- Forms the front and raised roof of a cover over a robot's shoulder motor.
- Datum: the turret's axis and table top; x is negative toward the front.
- The motor is 180 mm square. Its axis lies along y at x -320, 283 mm up, and it fills y -35 to -267.
- A side wall of the cover has its inner face at y -276. The turret's casting begins at y -35.
- A lower lid joins at x -140, with its top 315 mm up.
- The cover turns with the turret. Beside it stands a cabinet whose roof rises from -57 mm at 400 mm from the axis to +86 mm at 540 mm. One end of the cabinet has no slope: it stands +86 mm high, and its nearest corner is 493 mm from the axis.
- An earth lead with an M6 screw attaches inside the front.
- Spatter outside; the edges are joined to wall and lid.
- Quantity: 60 a year.

Top and front have to clear a motor that reaches 373 mm up and out to x -410. I wrap both with one strip of 2 mm DC01, 230 mm wide, so that the only seams are at its edges. It is laser-cut, folded three times, TIG-welded to the wall and lid, and powder coated.

The roof lies 387 mm up, with 12 mm over the motor inside. A 72 mm drop at x -140 brings it down to the lid. The front stands at x -416, which leaves 4 mm before the motor.

The lowest part of the front slopes back by 70 mm over 117 mm. Straight down, its corner would swing 499 mm from the axis, where the cabinet's roof is 44 mm above the table. Cut back, the corner passes at 443 mm and clears the roof by 13 mm. At 86 mm up, the front's edge swings 484 mm from the axis and clears the corner of the cabinet's high end by 9 mm.

An 8.75 mm hole in the front takes a clinch nut for the earth screw. Inside, a spot 24 mm across round the hole is masked from the powder, so that the earth lead bears on bare steel.

CAD program (CadQuery, mm):

```python
"""Turret box hood. Here z is measured from the floor, and the turret's table top is at z 757; x and y start at the turret's axis."""

import math
import cadquery as cq

EARTH_HOLE = 8.75
SHEET = 2
TURRET_TOP = 757
BOX_NEAR, BOX_FRONT, BOX_HIGH, BOX_LOW, BOX_STEP, BOX_CUT, BOX_FAR = -278, -416, 1144, 1072, -140, (70, 117), -46

BOX_PROFILE = [(BOX_STEP, BOX_LOW), (BOX_STEP, BOX_HIGH), (BOX_FRONT, BOX_HIGH), (BOX_FRONT, TURRET_TOP + BOX_CUT[1]), (BOX_FRONT + BOX_CUT[0], TURRET_TOP)]
BOX_COVER_EARTH = (BOX_FRONT, -150, 905)


def make_turret_box_hood():
    lean = math.atan2(*BOX_CUT)
    inside = [
        (BOX_STEP - SHEET, BOX_LOW),
        (BOX_STEP - SHEET, BOX_HIGH - SHEET),
        (BOX_FRONT + SHEET, BOX_HIGH - SHEET),
        (BOX_FRONT + SHEET, TURRET_TOP + BOX_CUT[1] + SHEET * math.tan(lean / 2)),
        (BOX_FRONT + BOX_CUT[0] + SHEET * math.cos(lean), TURRET_TOP + SHEET * math.sin(lean)),
    ]
    hood = (
        cq.Workplane("XZ", origin=(0, BOX_FAR, 0))
        .polyline(BOX_PROFILE + inside[::-1])
        .close()
        .extrude(BOX_FAR - (BOX_NEAR + SHEET))
    )

    # bends
    middle = (BOX_NEAR + SHEET + BOX_FAR) / 2
    for line, radius in ((BOX_PROFILE, 2 * SHEET), (inside, SHEET)):
        for x, z in line[1:-1]:
            corner = cq.selectors.NearestToPointSelector((x, middle, z))
            hood = hood.edges("|Y").edges(corner).fillet(radius)

    earth_hole = cq.Workplane("YZ", origin=BOX_COVER_EARTH).circle(EARTH_HOLE / 2).extrude(SHEET)
    return hood.cut(earth_hole)


result = make_turret_box_hood()
```
